The last piece of a washing drone's lance turns 200 bar into a straight jet. It screws into a holder with an M14 x 1.5 female thread, 11.2 mm deep. In the holder's floor lies an O-ring of 7 x 1.5 mm round a 6.5 mm bore, and the nozzle must stop on that floor before its shoulder touches the holder.

The jet is formed by a bought ceramic insert: 6.44 mm across, 6.2 mm long, with a 1.4 mm orifice and a 118 degree cone at its front. Pressure pushes it forward, and it must not be able to fly out. Users change the nozzle with a spanner. Outdoors, with detergent; 150 a year.

Turned from 19 mm hexagon brass bar, the nozzle has its spanner flats without milling. Its M14 end is 11.5 mm long from the shoulder, so it bottoms in the 11.2 mm holder and leaves 0.3 mm open.

The insert goes in from the back through a 6.5 mm bore. This ends in a drill point of 118 degrees, which matches the insert's cone. The water presses it on with 20 x 33 = 660 N, so it seats tighter under load and cannot leave by the 2.4 mm mouth. That mouth is wider than the 1.4 mm jet and does not touch it.

The slender tip ends 72 mm ahead of the holder. It tapers from 10 to 4 mm. Where the 6.5 mm bore ends, 1.1 mm of wall is left, and it sees about 70 MPa.

The part in FreeCAD (millimetres):

```python
"""Nozzle."""

import math
import FreeCAD as App
import Part
from FreeCAD import Vector

NOZZLE_L = 72
NOZZLE_FLATS = 19


def tan(angle):
    return math.tan(math.radians(angle))


def turned(profile):
    """Revolves (diameter, z) corners about z."""
    points = [Vector(0, d / 2, z) for d, z in profile]
    face = Part.Face(Part.makePolygon(points + points[:1]))
    return face.revolve(Vector(0, 0, 0), Vector(0, 0, 1), 360)


NOZZLE_WAY = 6.5
SEAL_FLOOR = 11.2
SHOULDER_GAP = 0.3
INSERT_Z = NOZZLE_L - 16
MOUTH_D = 2.4
INSERT_TIP = INSERT_Z + (NOZZLE_WAY - MOUTH_D) / 2 / tan(59)


def male_end(d, z, length, way):
    """A thread of pitch 1.5 with its relief, from the shoulder at z."""
    return [(d - 2.2, z), (d - 2.2, z + way * 2.5), (d, z + way * 2.5), (d, z + way * (length - 1)), (d - 2, z + way * length)]


NOZZLE = ([*male_end(14, SHOULDER_GAP, SEAL_FLOOR + SHOULDER_GAP, -1)[::-1], (21, SHOULDER_GAP), (21, 10), (10, 13), (10, NOZZLE_L - 20), (4, NOZZLE_L)],
          [(NOZZLE_WAY, -SEAL_FLOOR), (NOZZLE_WAY, INSERT_Z), (MOUTH_D, INSERT_TIP), (MOUTH_D, NOZZLE_L)])


def fitting(outside, inside, flats):
    part = turned(outside + inside[::-1])
    return part.common(hexagon(flats, outside[0][1], outside[-1][1] - outside[0][1]))


def hexagon(flats, z, length):
    radius = flats / 2 / math.cos(math.radians(30))
    points = [Vector(radius * math.cos(math.radians(60 * i)), radius * math.sin(math.radians(60 * i)), z) for i in range(6)]
    return Part.Face(Part.makePolygon(points + points[:1])).extrude(Vector(0, 0, length))


result = fitting(*NOZZLE, NOZZLE_FLATS)
Part.show(result)
```
